Design the seat that carries one leg of a lift table's push handle on the front wall of the base. The wall is a vertical steel plate 50 mm high; the leg ends in a flat foot of 36 mm diameter, tapped M10 from below, whose axis stands 38 mm out from the wall and whose underside is 36 mm above the wall's lower edge. An M10 bolt with a 30 mm washer comes up from underneath and needs room for a socket. Castors swivel below the wall's lower edge, so nothing may hang beneath it. The handle puts 200 N on each leg, 666 mm above the seat, in either direction. Two per table, 4,000 a year.

The leg's 200 N at 666 mm makes 133 Nm at the seat, and the wall has to take it. A flat shelf would be weak in that direction, so the bracket is a U with its back uppermost and its two flanges turned down as ribs. At the wall the section works at about 55 MPa, well inside mild steel S235.

It is laser cut from 5 mm sheet, folded with a 5 mm inside radius and welded on by its end. At 68 mm wide it leaves 58 mm between the flanges for washer and socket. The 66 mm length carries the whole foot. The flanges are 32 mm deep overall and end 4 mm above the wall's lower edge, clear of the castors. An 11 mm hole takes the bolt.

The model, in CadQuery:

```python
"""Handle bracket."""

import cadquery as cq

PLATE = 5
M10_CLEAR = 11
SEAT_W = 68
SEAT_L = 66
SEAT_H = 32
HANDLE_Y = -38

# A folded U that opens toward -z, its back on z = 0; the inside radius is one thickness.
inside = (
    cq.Workplane("XY")
    .box(SEAT_W - 2 * PLATE, SEAT_L, SEAT_H - PLATE, centered=(True, False, False))
    .translate((0, -SEAT_L, -SEAT_H))
    .edges("|Y and >Z")
    .fillet(PLATE)
)

result = (
    cq.Workplane("XY")
    .box(SEAT_W, SEAT_L, SEAT_H, centered=(True, False, False))
    .translate((0, -SEAT_L, -SEAT_H))
    .edges("|Y and >Z")
    .fillet(2 * PLATE)
    .cut(inside)
    .faces(">Z")
    .workplane(origin=(0, HANDLE_Y, 0))
    .hole(M10_CLEAR)
)
```
